- Connects the exhaust line to the top of a vacuum pump's aluminium oil casing.
- Upper end: ISO 2861 KF25, with a rim of 40 × 3 mm, a recess of 26.2 × 2.5 mm and a back sloping at 15°.
- Lower end: a threaded port M27 × 1.5 in a wall 9 mm thick. Its mouth has a round recess, 33 mm across and 1.9 deep, holding an O-ring 27 × 2.5. The flat seat around it is 41 mm across.
- The KF face should stand 20 to 30 mm above that seat, so that fingers can work the clamp.
- Gas and oil mist at up to 80 °C, with up to 0.5 bar inside.
- The clamp and a hanging pipe load it sideways.
- A spanner must be able to tighten it.
- 3,000 a year.

One turned piece does everything here, with no weld to leak. I cut it from 304 tube, which resists condensate and saves boring out a solid bar.

The KF face stands 24 mm above the seat. Below the rim the tube is 28 mm outside and 24 inside. The bore then tapers to 20 mm, because the thread needs the metal: at the 24.7 mm thread relief the wall is still 2.35 mm.

A collar 5 mm thick closes over the O-ring's recess and bottoms on the seat, so the 2.5 mm cord is squeezed to 1.9 mm, or 24%, however hard the stub is tightened. Its flats are 36 mm apart, and the corners are trimmed to 40 mm to stay inside the 41 mm seat. The relief lets the collar sit flat. The threaded nose is 11 mm long and passes right through the 9 mm wall, so that below the relief 6 mm of thread engages.

The model, in CadQuery:

```python
"""Exhaust stub."""

import math
import cadquery as cq

EXHAUST_FACE = 144
EXHAUST_THREAD = 27
PORT_SEAT = 120
EXHAUST_HEX = 36
KF = {40: (55, 41.2, 44.5, 40), 25: (40, 26.2, 28, 24)}
KF_RIM = 3
KF_RECESS = 2.5
KF_TAPER = math.tan(math.radians(15))
COLLAR_T = 4
EXHAUST_BORE, EXHAUST_NOSE = 20, 11


def turned(*profile):
    """A solid of revolution about z from (diameter, z) corners."""
    return (
        cq.Workplane("XZ")
        .polyline([(d / 2, z) for d, z in profile])
        .close()
        .revolve(360, (0, 0, 0), (0, 1, 0))
    )


def kf_back(size):
    """A KF flange's rim and tapered back, from its face at z = 0 down to the tube."""
    rim, _, tube, _ = KF[size]
    return [(rim, 0), (rim, -KF_RIM), (tube, -KF_RIM - KF_TAPER * (rim - tube) / 2)]


EXHAUST_PAD = PORT_SEAT - EXHAUST_FACE
EXHAUST_END = EXHAUST_PAD - EXHAUST_NOSE
EXHAUST_FOOT = [
    (EXHAUST_THREAD - 2, EXHAUST_END),
    (EXHAUST_THREAD, EXHAUST_END + 1),
    (EXHAUST_THREAD, EXHAUST_PAD),
    (KF[25][0], EXHAUST_PAD),
    (KF[25][0], EXHAUST_PAD + COLLAR_T + 1),
]
EXHAUST_INSIDE = [
    (KF[25][1], 0),
    (KF[25][1], -KF_RECESS),
    (KF[25][3], -KF_RECESS),
    (KF[25][3], -14),
    (EXHAUST_BORE, -20),
    (EXHAUST_BORE, EXHAUST_END),
]
EXHAUST_RELIEF = (EXHAUST_THREAD - 2.3, EXHAUST_PAD - 3, EXHAUST_PAD)

# ISO 2861 KF25
stub = turned(*kf_back(25), (KF[25][2], EXHAUST_FOOT[-1][1]), *EXHAUST_FOOT[::-1], *EXHAUST_INSIDE[::-1])

relief_d, relief_start, relief_end = EXHAUST_RELIEF
relief = (
    cq.Workplane("XY", origin=(0, 0, relief_start))
    .circle((EXHAUST_THREAD + 1) / 2)
    .circle(relief_d / 2)
    .extrude(relief_end - relief_start)
)

# spanner flats
hexagon = (
    cq.Workplane("XY", origin=(0, 0, EXHAUST_PAD))
    .polygon(6, EXHAUST_HEX / math.cos(math.radians(30)))
    .extrude(COLLAR_T + 2)
    .rotate((0, 0, 0), (0, 0, 1), 30)
)
flats = (
    cq.Workplane("XY", origin=(0, 0, EXHAUST_PAD))
    .circle(EXHAUST_HEX)
    .extrude(COLLAR_T + 2)
    .cut(hexagon)
)

result = stub.cut(relief).cut(flats)
```
